A free-standing desktop robot arm needs a base on which its Ø94 mm drum turns, floor 21.4 mm above the desk. Measured from the desk and the vertical turning axis, a servo in that floor carries a 14-tooth pinion (module 1, 20°, profile shift +0.35) 28 mm out, with teeth at 5.3 to 10.3 mm and a screw head down to 3.7 mm; it must drive the drum at 5:1 with up to 0.6 N m, and above 14.6 mm its case and ears sweep radii of 21.9 to 40.3 mm. Two more screw heads under the floor come down to 19.8 mm, at radii from 18.8 mm outward. A Ø22 journal, the retainer, is put in from below once the drum is on, and screwed to it; it flares at 45° from 6.9 mm down to Ø31 at 2.4 mm and ends at 1.4 mm; it has to centre the drum and stop it lifting. The arm reaches 167 mm with 30 g and mustn't tip on its eight Ø6 × 2.2 mm rubber feet. The base may fill a 110 mm square, without metal ballast, in a dry classroom; 200 a year.

The drum needs a track, a gear to push against, a centre and a steady stance, and one PLA print can give all four. At 5:1 the pinion calls for 70 inner teeth, which I make part of the base, from 3.4 to 14 mm above the desk. Printed upright, the teeth lie in the layers and the greased ledge, radii 41.4 to 45.8 mm, is a top face.

The middle boss has a Ø22.4 bore and a 45° seat, which leaves the journal's cone 0.3 mm of lift. At Ø38 it stays inside the pinion's path.

Tipping decides the outline. A 94 mm square with R20 corners lets me put two feet near the edge of each side, so the tipping line is 42.6 mm out; eight feet on a circle inside the drum's outline would give about 40 mm. The feet sit in recesses 1.2 mm deep. I print at 75% fill, because the weight down here holds the arm. Above 11 mm the square runs into the drum's circle.

CAD program (build123d, mm):

```python
"""Plinth."""

import math
from build123d import *

RUN = 0.3  # chamfer round the bottom edge
SEAT = 0.2  # room round the journal and round each foot
PUSH = 0.1  # height added under the conical seat; with SEAT it makes up the journal's lift
LEAD_IN = 0.4
PRESSURE = 20
BASE_M = 1
RING_TEETH = 70
BASE_SHIFT = 0.35
THINNING = 0.12  # for backlash; each of the ring's teeth loses twice this
PLINTH_W, PLINTH_R = 94, 20
PLINTH_Z, UPRIGHT_Z, FLARE_Z, PLINTH_FLOOR_Z = 1, 11, 21, 3.4
WELL_R, THRUST_R, RING_TOP = 41, 45.8, 14
HUB_D, BOSS_D, BOSS_TOP = 22, 38, 19.4
RETAINER_D, RETAINER_Z, RETAINER_RIM = 31, 1.4, 1
FOOT_D, FOOT_H, FOOT_OUT = 6, 2.2, 42.6  # two feet at the edge of each side, so that it stands with 1.5 times its load at full reach
DRUM_Z = 21.4
UP = Vector(0, 0, 1)
STANDING = (Align.CENTER, Align.CENTER, Align.MIN)
HANGING = (Align.CENTER, Align.CENTER, Align.MAX)
FEET = [Vector(FOOT_OUT, hand * (PLINTH_W / 2 - PLINTH_R)).rotate(Axis.Z, turn) for turn in range(0, 360, 90) for hand in (-1, 1)]


def level(z):
    return Plane.XY.offset(z)


def bore(place, d, depth, lead_in=0, mode=Mode.SUBTRACT):
    """A round hole from place along its -z, with a chamfered mouth."""
    with Locations(place):
        Cylinder(d / 2, depth, align=HANGING, mode=mode)
        if lead_in:
            Cone(d / 2, d / 2 + lead_in, lead_in, align=HANGING, mode=mode)


def gear_outline(module, teeth, shift, thinning, addendum, dedendum):
    """Involute teeth, the first on +x."""
    angle = math.radians(PRESSURE)
    pitch_r = module * teeth / 2
    base_r, tip_r, root_r = pitch_r * math.cos(angle), pitch_r + module * (shift + addendum), pitch_r + module * (shift - dedendum)
    start_r = max(base_r, root_r)

    def flank(r, hand, tooth=0):
        roll = math.acos(min(1, base_r / r))
        half = (math.pi / 2 + 2 * shift * math.tan(angle) - thinning / module) / teeth + math.tan(angle) - angle - math.tan(roll) + roll
        turn = math.tau * tooth / teeth + hand * half
        return r * math.cos(turn), r * math.sin(turn)

    with BuildLine(mode=Mode.PRIVATE) as tooth:
        for hand in (-1, 1):
            ThreePointArc(*(flank(r, hand) for r in (start_r, (start_r + tip_r) / 2, tip_r)))
            if root_r < start_r:
                Line(flank(root_r, hand), flank(start_r, hand))
        RadiusArc(flank(tip_r, -1), flank(tip_r, 1), -tip_r)
        RadiusArc(flank(root_r, 1), flank(root_r, -1, 1), -root_r)
    return Face(Wire([edge.rotate(Axis.Z, 360 * k / teeth) for k in range(teeth) for edge in tooth.edges()]))


half = PLINTH_W / 2
with BuildPart() as plinth:
    with BuildSketch(level(PLINTH_Z)):
        RectangleRounded(PLINTH_W, PLINTH_W, PLINTH_R)
    extrude(amount=UPRIGHT_Z - PLINTH_Z)
    chamfer(plinth.edges().group_by(Axis.Z)[0], RUN)
    # The flare: each side and corner of the square runs into its own arc of the circle
    square = plinth.faces().sort_by(Axis.Z)[-1].outer_wire()
    on_circle = lambda p: Vector(p.X, p.Y).normalized() * half + UP * FLARE_Z
    circle = Wire([Edge.make_three_point_arc(*(on_circle(e @ t) for t in (0, 0.5, 1))) for e in square.order_edges()])
    add(Solid.make_loft([square, circle], ruled=True))
    with Locations((0, 0, FLARE_Z)):  # greased ledge that carries the drum
        Cylinder(THRUST_R, DRUM_Z - FLARE_Z, align=STANDING)
    bore(Pos(0, 0, DRUM_Z), 2 * WELL_R, DRUM_Z - RING_TOP, LEAD_IN)
    ring = gear_outline(BASE_M, RING_TEETH, BASE_SHIFT, -2 * THINNING, 1.25, 0.85)  # inner teeth
    extrude(level(PLINTH_FLOOR_Z) * ring, amount=RING_TOP - PLINTH_FLOOR_Z, dir=UP, mode=Mode.SUBTRACT)
    seat_r, bore_r, seat_z = RETAINER_D / 2 + SEAT, HUB_D / 2 + SEAT, RETAINER_Z + RETAINER_RIM + PUSH
    with Locations((0, 0, PLINTH_FLOOR_Z)):  # journal and conical seat for the retainer
        Cylinder(BOSS_D / 2, BOSS_TOP - PLINTH_FLOOR_Z, align=STANDING)
    with BuildSketch(Plane.XZ):
        Polygon((0, PLINTH_Z), (seat_r, PLINTH_Z), (seat_r, seat_z), (bore_r, seat_z + seat_r - bore_r), (bore_r, BOSS_TOP), (0, BOSS_TOP), align=None)
    revolve(axis=Axis.Z, mode=Mode.SUBTRACT)
    with BuildSketch(level(PLINTH_Z)):  # seats for the feet
        with Locations(*FEET):
            Circle(FOOT_D / 2 + SEAT)
    extrude(amount=FOOT_H - PLINTH_Z, mode=Mode.SUBTRACT)

result = plinth.part
```
